Design the plate that sits on a spring brake cylinder and guides its brake puck. Heights are from the cylinder's face, positions from its axis. The face is 96 mm square, with four M10 threads on a 72 mm square. The puck is 39.7 mm in diameter, starts 5 mm up and rises 2 mm to brake. It presses with 4.4 kN, and friction drags it sideways with about 1.8 kN at its lining's face, which is then 35 mm up.

On the outer side, from 24 to 56 mm off the axis, stands a heel 24 mm thick with a 2 mm shim, held by long screws into the two outer threads. The anvil on top of them must lie at 45 mm. Bolt heads on the brake disc's hub sweep over the inner threads at 27 mm height. Ninety are needed a year, for dusty halls.

Height comes first: 45 − 24 − 2 leaves 19 mm for this plate. Its thickness sets the gap at the linings, so it is laser-cut from S355 and then ground on both faces.

A 40 mm hole guides the puck with 0.3 mm of play. A laser's cut through such thick plate is too rough and tapered for that, and the puck could jam. So the hole is cut to 38 mm, then bored to 40 +0.1/0 in one setting with the countersinks. With the brake on, 12 mm of the puck is still in the hole, so the drag gives 1,800 / (40 × 12) = 3.8 MPa on average. But it pulls 35 − 13 = 22 mm above the middle of that length, and tips the puck. If the hole held that alone, its edges would see 3.8 + 6 × 1,800 × 22 / (40 × 12²) = 45 MPa, which plain steel stands. The cylinder's rod is spared the drag itself, but takes part of the tipping.

The two inner screws are countersunk. Only 8 mm is free above the plate there, and an M10 cap head is 10 mm high, so the passing bolt heads would hit it. The two outer holes are plain, for the long screws that clamp heel, shim and anvil.

The outline is 106 × 100 mm: 2 mm over the cylinder on three sides, and out to the heel's edge on the fourth. Zinc plating keeps rust out of the guide.

The model, in CadQuery:

```python
"""Caliper base."""

import cadquery as cq

CLEAR = {3: 3.4, 4: 4.5, 5: 5.5, 6: 6.6, 8: 9, 10: 11, 12: 13.5, 16: 17.5, 20: 22, 24: 26}  # ISO 273 medium
BRAKE = dict(side=96, grid=72, m=10)  # spring-applied thruster with the face of ISO 21287, 80
CALIPER_BASE_T = 19
HEEL_TO = 56
PAD_D = 40

edge = BRAKE["side"] / 2 + 2
grid = BRAKE["grid"] / 2
m = BRAKE["m"]

plate = (
    cq.Workplane("XY")
    .box(edge + HEEL_TO, 2 * edge, CALIPER_BASE_T, centered=(False, True, False))
    .translate((-edge, 0, 0))
    .edges("|Z")
    .fillet(4)
    .faces(">Z")
    .workplane(origin=(0, 0, 0))
    .pushPoints([(0, 0)])
    .hole(PAD_D)  # guides the puck and takes its drag
    .pushPoints([(grid, -grid), (grid, grid)])
    .hole(CLEAR[m])
    .pushPoints([(-grid, -grid), (-grid, grid)])
    .cskHole(CLEAR[m], 2 * 1.12 * m, 90)  # For ISO 10642 heads.
)

result = plate
```
